Dirt on a ball screw must be kept out of its nut, and grease kept in, at up to 2,700 rpm and without adding drag. One of these sits at each end of the nut, and the same part must fit both; that makes 2,000 a year.

The seat is a recess in the nut's end face, 21 mm across and 4 mm deep, round the screw's axis. A 3 mm round notch, centred 10.5 mm below the axis, fixes the angle. An end cap with a 16.5 mm bore closes the recess and traps the part.

The screw is 15 mm outside, right-handed, with a 10 mm lead. Its groove is a gothic arch of 1.75 mm arcs for 3.175 mm balls on a 15.75 mm circle. At either end of the nut, the groove crosses the notch's side 0.5 mm inside the end face.

A rubbing lip would cost torque, so this is a labyrinth: a lip that follows the screw at a gap of 0.1 mm. The part is as loose in its seat as that gap is wide, so the lip can settle on the screw, but only the part's own 0.7 g presses it there and the drag is negligible. Acetal suits it, as it slides well when the two do meet. Injection moulding forms the curved opening in one shot.

The lip is 1 mm thick and lies at the end face. Its bore is a 15.2 mm circle with a tooth that fills the screw's groove. The tooth stands on the notch's side, centred in the lip's thickness, just where the groove crosses. Turned end for end, the same part therefore fits the other end of the nut.

Behind the lip the bore opens to 17 mm. A round key on the rim enters the notch and keeps the tooth in step with the groove. The body is 20.8 mm across and 3.9 mm long, which leaves 0.1 mm a side and lengthwise. Walls have 1 degree of draft from the lip's face.

CAD program (FreeCAD, mm):

```python
"""Wiper, built round the screw's axis: the lip's outer face is at z = 0, z runs into the nut and y is up. AXIS_Z and KEY_Z are heights above the slide's base."""

import math
import FreeCAD as App
import Part
from FreeCAD import Vector

DRAFT = 1
MOULD_PLAY = 0.1  # a side, round a trapped moulding
AXIS_Z = 31.5
SCREW_D, LEAD, BALL_CIRCLE, NUT_BALL = 15, 10, 15.75, 3.175
ARCH_R, BACKLASH = 1.75, 0.015  # the backlash is set by picking the balls' size
ARCH_SHIFT = (ARCH_R - NUT_BALL / 2) / math.sqrt(2) - BACKLASH / 8  # gothic arch, square to the helix: two arcs, each centred this far off the ball, along and across
NUT_BORE = 17
WIPER_D, WIPER_W = 21, 4  # its seat
WIPER_L, WIPER_LIP, WIPER_GAP = WIPER_W - MOULD_PLAY, 1, 0.1  # a labyrinth: the lip follows the screw's crest and groove at this gap
KEY_D, KEY_Z = 3, AXIS_Z - WIPER_D / 2  # a key on the wiper's rim keeps its tooth in step with the nut's thread
LEAD_ANGLE = math.atan(LEAD / (math.pi * BALL_CIRCLE))
SIDES = (-1, 1)


def flank(way, degrees):
    """The point of the gothic arch at that angle from its bottom, as a plane through the axis shows it: distance from the groove's middle, radius."""
    across = ARCH_R * math.sin(math.radians(degrees)) - ARCH_SHIFT
    out = BALL_CIRCLE / 2 + way * (ARCH_R * math.cos(math.radians(degrees)) - ARCH_SHIFT)
    aside = across * math.sin(LEAD_ANGLE)
    return across * math.cos(LEAD_ANGLE) + LEAD * math.atan2(aside, out) / math.tau, math.hypot(out, aside)


def wiper_hole():
    """The screw's cross-section, as wide as the lip's thickness and its gap need: a circle with a tooth that fills the ball groove."""
    half = []
    for degrees in (25, 35, 45, 55, 65, 75):
        along_axis, radius = flank(-1, degrees)
        along_axis -= WIPER_LIP / 2 + WIPER_GAP * math.sin(math.radians(degrees))
        half.append((radius + WIPER_GAP * math.cos(math.radians(degrees)), math.tau * along_axis / LEAD))
    tooth = [Vector(s * r * math.sin(turn), -r * math.cos(turn), 0) for s in SIDES for r, turn in half[::s]]
    spline = Part.BSplineCurve()
    spline.interpolate(tooth)
    sides = Part.makePolygon([tooth[-1], Vector(tooth[-1].x, -SCREW_D, 0), Vector(tooth[0].x, -SCREW_D, 0), tooth[0]])
    opening = Part.Face(Part.Wire([spline.toShape()] + sides.Edges))
    circle = Part.Face(Part.Wire(Part.makeCircle(SCREW_D / 2 + WIPER_GAP)))
    circle.rotate(Vector(0, 0, 0), Vector(0, 0, 1), -90)  # its seam falls in the opening
    return circle.cut(opening).Faces[0]


def drafted_side(bottom_r, top_r, centre, start, sweep):
    """The conical face over an arc, from z = 0 to the wiper's full length."""
    cone = Part.makeCone(bottom_r, top_r, WIPER_L, centre, Vector(0, 0, 1), sweep)
    cone.rotate(centre, Vector(0, 0, 1), start)
    return [f for f in cone.Faces if isinstance(f.Surface, Part.Cone)][0]


def cap(sides, z):
    """The flat face that closes these sides at that height."""
    edges = [e for f in sides for e in f.Edges if all(abs(v.Z - z) < 1e-6 for v in e.Vertexes)]
    return Part.Face(Part.Wire(edges))


def drafted_body():
    """The rim and its key, drafted; the draft rounds the two inner corners where they meet, from nothing at z = 0."""
    rim_r, key_r, key_y = WIPER_D / 2 - MOULD_PLAY, KEY_D / 2 - MOULD_PLAY, KEY_Z - AXIS_Z
    inset = WIPER_L * math.tan(math.radians(DRAFT))
    corner_y = (rim_r**2 - key_r**2 + key_y**2) / (2 * key_y)
    corner_x = math.sqrt(rim_r**2 - corner_y**2)
    rim_turn = math.degrees(math.atan2(corner_x, -corner_y))
    key_turn = math.degrees(math.atan2(corner_y - key_y, corner_x))
    corner_turn = 90 + key_turn - rim_turn

    rim = drafted_side(rim_r, rim_r - inset, Vector(0, 0, 0), rim_turn - 90, 360 - 2 * rim_turn)
    key = drafted_side(key_r, key_r - inset, Vector(0, key_y, 0), 180 - key_turn, 180 + 2 * key_turn)
    left = drafted_side(0, inset, Vector(-corner_x, corner_y, 0), -key_turn, corner_turn)
    right = drafted_side(0, inset, Vector(corner_x, corner_y, 0), 90 + rim_turn, corner_turn)

    bottom = cap([rim, key], 0)
    top = cap([rim, left, key, right], WIPER_L)
    return Part.Solid(Part.Shell([bottom, rim, left, key, right, top]))


wiper = drafted_body()
bore_l = WIPER_L - WIPER_LIP
bore = Part.makeCone(NUT_BORE / 2, NUT_BORE / 2 + bore_l * math.tan(math.radians(DRAFT)), bore_l, Vector(0, 0, WIPER_LIP))
wiper = wiper.cut(bore)
wiper = wiper.cut(wiper_hole().extrude(Vector(0, 0, WIPER_LIP)))

result = wiper
Part.show(result)
```
